Each end of a delta robot's forearm needs a head that carries a plastic cup, pulled sideways onto a 12 mm ball. From the ball's centre, the rod's axis runs through a 16 mm carbon tube that starts 52 mm away; the cup, 15 mm in diameter and 7.2 deep, with its back edge rounded to 4 mm, opens square to the rod with its rim level with the ball's centre, and has a small snap bead 1 to 3 mm below that rim. A 2.5 mm spring wire crosses the head's back 45 mm from the ball, its centreline 12 mm from the rod's axis, pulls with 126 N and rocks as the rods skew by up to 35°. Rod forces reach about 310 N; worn cups must come out with hand tools, and 1,800 heads are made a year.

Most of the shape is round about the rod's axis, so I turn it from 6061 bar, 25 mm at the thickest and reaching over the tube to 80 mm from the ball's centre, then mill the cup's side and the wire's groove. On the cup's side the head is cut back to the ball's centre plane, with a 15 mm radius running out into the barrel, which leaves the stud room to skew.

The cup sits in a 15 mm pocket with a groove of 15.8 for its bead. Behind it 3.3 mm of metal carries an M5 thread: a bolt screwed through pushes the old cup out.

The tube is bonded in a 16.25 bore over 28 mm. At 310 N the glue sees 0.2 MPa in shear. The wire's pull loads it more: 126 N at 45 mm from the ball bends the joint with 5.7 Nm, which makes 6 x 5,670 / (16 x 28²) = 2.7 MPa across the glue at the ends of the bond. A structural epoxy bears that easily. A 12 mm core hole lightens the barrel ahead of the tube.

The wire's groove is 3 mm wide for a 2.5 wire, so that it can rock without jamming. Hard anodising keeps the wire from wearing in.

The part in build123d (millimetres):

```python
"""Cup holder."""

from build123d import *

LEAD_IN = 0.5
TUBE_D = 16
GLUE_GAP = 0.25
HEAD_R, HOLDER_D, HOLDER_BARREL, HOLDER_L, HOLDER_END_D = 10.5, 25, (36, 52), 80, 19.5
HOLDER_FACE, SCOOP_START, SCOOP_R = 0, 19, 15
HOLDER_CORE_D, HOLDER_CORE_END = 12, 40
CUP_D = 15
CUP_DEPTH = 7.2
CUP_CORNER = 4
CUP_GROOVE_D = 15.8
CUP_GROOVE_Z = (-3, -1)
BAIL_AT = 45
BAIL_WIRE = 2.5
BAIL_BACK = 12
BAIL_GROOVE = 3
DOWN = (Align.CENTER, Align.CENTER, Align.MAX)


def outline(corners, radii=None, plane=Plane.XY):
    """A polygon; radii rounds the corners of those numbers."""
    with BuildSketch() as shape:
        Polygon(*corners, align=None)
        for k, radius in (radii or {}).items():
            fillet(shape.vertices().sort_by_distance((*corners[k], 0))[0], radius)
    face = shape.sketch.face()
    return plane * (face if face.normal_at().Z > 0 else -face)


def sink(diameter, depth):
    Cylinder(diameter / 2, depth, align=DOWN, mode=Mode.SUBTRACT)


def facing(z_dir, *origins):
    return Locations(*[Plane(origin, z_dir=z_dir).location for origin in origins])


def holder_section():
    bore, core = (TUBE_D + GLUE_GAP) / 2, HOLDER_CORE_D / 2
    with BuildSketch(Plane.XZ) as shape:
        with BuildLine():
            Polyline((HEAD_R, 0), (HOLDER_D / 2, -HOLDER_BARREL[0]), (HOLDER_D / 2, -HOLDER_BARREL[1]), (HOLDER_END_D / 2, -HOLDER_L), (bore + LEAD_IN, -HOLDER_L),
                     (bore, LEAD_IN - HOLDER_L), (bore, -HOLDER_BARREL[1]), (core, -HOLDER_BARREL[1]), (core, -HOLDER_CORE_END), (0, -HOLDER_CORE_END), (0, HEAD_R))
            CenterArc((0, 0), HEAD_R, 0, 90)
        make_face()
    return shape.sketch


with BuildPart() as holder:
    revolve(holder_section())
    far = HOLDER_FACE + 2 * SCOOP_R
    extrude(outline([(HOLDER_FACE, far), (HOLDER_FACE, -SCOOP_START - SCOOP_R), (far, -SCOOP_START - SCOOP_R), (far, far)], {1: SCOOP_R}, Plane.XZ),
            HOLDER_D, both=True, mode=Mode.SUBTRACT)
    revolve(outline([(HOLDER_FACE, 0), (HOLDER_FACE, CUP_D / 2 + 0.3), (HOLDER_FACE - 0.3, CUP_D / 2), (-CUP_DEPTH, CUP_D / 2), (-CUP_DEPTH, 0)], {3: CUP_CORNER}),
            Axis.X, mode=Mode.SUBTRACT)
    with facing((1, 0, 0), (CUP_GROOVE_Z[1], 0, 0)):
        sink(CUP_GROOVE_D, CUP_GROOVE_Z[1] - CUP_GROOVE_Z[0])
    with facing((1, 0, 0), (0, 0, 0)):
        sink(5, HOLDER_D)  # M5 for the bolt that pushes a worn cup out
    with BuildSketch(Plane.XZ):
        with Locations((BAIL_WIRE / 2 - BAIL_BACK - BAIL_GROOVE, -BAIL_AT)):
            SlotCenterToCenter(BAIL_GROOVE, BAIL_GROOVE)
    extrude(amount=HOLDER_D, both=True, mode=Mode.SUBTRACT)

result = holder.part
```
